We need the first reduction gear for the wheel drives of a robot vacuum, two per robot, 120,000 a year.

It runs freely on a fixed 2.5 mm steel pin. Levels are in mm along that pin from the case's inner thrust face. The opposite thrust face is at 10.1.

It is driven by a brass motor pinion: 12 teeth, module 0.5, profile shift +0.3, axis 15 mm away, teeth from 5.6 to 10.1. It drives a moulded gear: 46 teeth, module 0.6, shift −0.3, axis 18 mm away, teeth from 0.5 to 5.2. All teeth are 20° involutes.

The case wall leaves a radius of 13.2 mm round the pin. Speed is 1,250 rpm, and the torque passed on peaks at 0.04 N·m when the wheel climbs a sill. It is greased once, for life, and should be quiet.

The centre distances fix the teeth. At module 0.5 and 15 mm the pair has 60 teeth, so the large wheel gets 48. At module 0.6 and 18 mm the small one gets 14. Each takes the opposite shift to its mate, which keeps the centres standard. The +0.3 on the 14 teeth also avoids undercut.

I mould both in one piece of acetal, which runs on a steel pin with little grease and leaves no joint to slip. The small teeth carry 0.04 N·m / 4.2 mm = 9.5 N over 4.7 mm of mesh, about 8 MPa at the root.

The small teeth are 5.6 mm long and the large ones 4 mm, 9.6 mm together, which leaves 0.5 mm of end play. The large wheel is 24.7 mm across and clears the wall by 0.8 mm. A ring recess, 1.8 mm deep, thins its web so that the rim shrinks evenly and stays round. The bore is 2.6 mm, with a small lead-in for the pin.

The part in FreeCAD (millimetres):

```python
"""First gear. The case's inner thrust face, from which the levels are measured, is at z = 12.2."""

import math
import FreeCAD as App
import Part
from FreeCAD import Vector

LEAD = 0.3
BACKLASH, SHIFT = 0.12, 0.3  # of moulded teeth
WHEEL_STAGES = ((12, 48, 0.5), (14, 46, 0.6), (13, 60, 0.8))  # pinion, wheel, module; the last wheel has inside teeth
GEAR_PIN_D = 2.5
FIRST_WEB = 20.2


def polar(r, angle):
    return Vector(r * math.cos(math.radians(angle)), r * math.sin(math.radians(angle)), 0)


def teeth(count, module, shift):
    """Involute teeth of 20 degrees, the first along +x."""
    pitch, angle = count * module / 2, math.radians(20)
    base = pitch * math.cos(angle)
    tip, root = pitch + module * (shift + 1), pitch + module * (shift - 1.25)
    thick = module * (math.pi / 2 + 2 * shift * math.tan(angle)) - BACKLASH / 2
    involute = lambda a: math.tan(a) - a
    half = lambda r: math.degrees(thick / (2 * pitch) + involute(angle) - involute(math.acos(min(base / r, 1))))
    radii, edges = (root, (max(root, base) + tip) / 2 - 0.1 * module, tip), []
    for k in range(count):
        up, down = ([polar(r, 360 * k / count + s * half(r)) for r in radii] for s in (-1, 1))
        edges += [
            Part.Arc(*up).toShape(),
            Part.LineSegment(up[2], down[2]).toShape(),
            Part.Arc(*down[::-1]).toShape(),
            Part.LineSegment(down[0], polar(root, 360 * (k + 1) / count - half(root))).toShape(),
        ]
    return Part.Face(Part.Wire(edges))


def pad(face, start, end):
    """Extrudes a face from one level to another."""
    return face.translated(Vector(0, 0, start)).extrude(Vector(0, 0, end - start))


def disc(d, start, end):
    return Part.makeCylinder(d / 2, end - start, Vector(0, 0, start))


def hole(d, mouth, end, lead=LEAD):
    """A cored hole, open at the top, with a lead-in."""
    entry = Part.makeCone(d / 2, d / 2 + lead, lead, Vector(0, 0, mouth - lead))
    return disc(d, end, mouth).fuse(entry)


pinion = pad(teeth(WHEEL_STAGES[1][0], WHEEL_STAGES[1][2], SHIFT), 12.4, 18)
wheel = pad(teeth(*WHEEL_STAGES[0][1:], -SHIFT), 18, 22)
gear = pinion.fuse(wheel).removeSplitter()
gear = gear.cut(disc(19, FIRST_WEB, 22).cut(disc(6, FIRST_WEB, 22)))
gear = gear.cut(hole(GEAR_PIN_D + 0.1, 22, 12.4))

result = gear.removeSplitter()
Part.show(result)
```
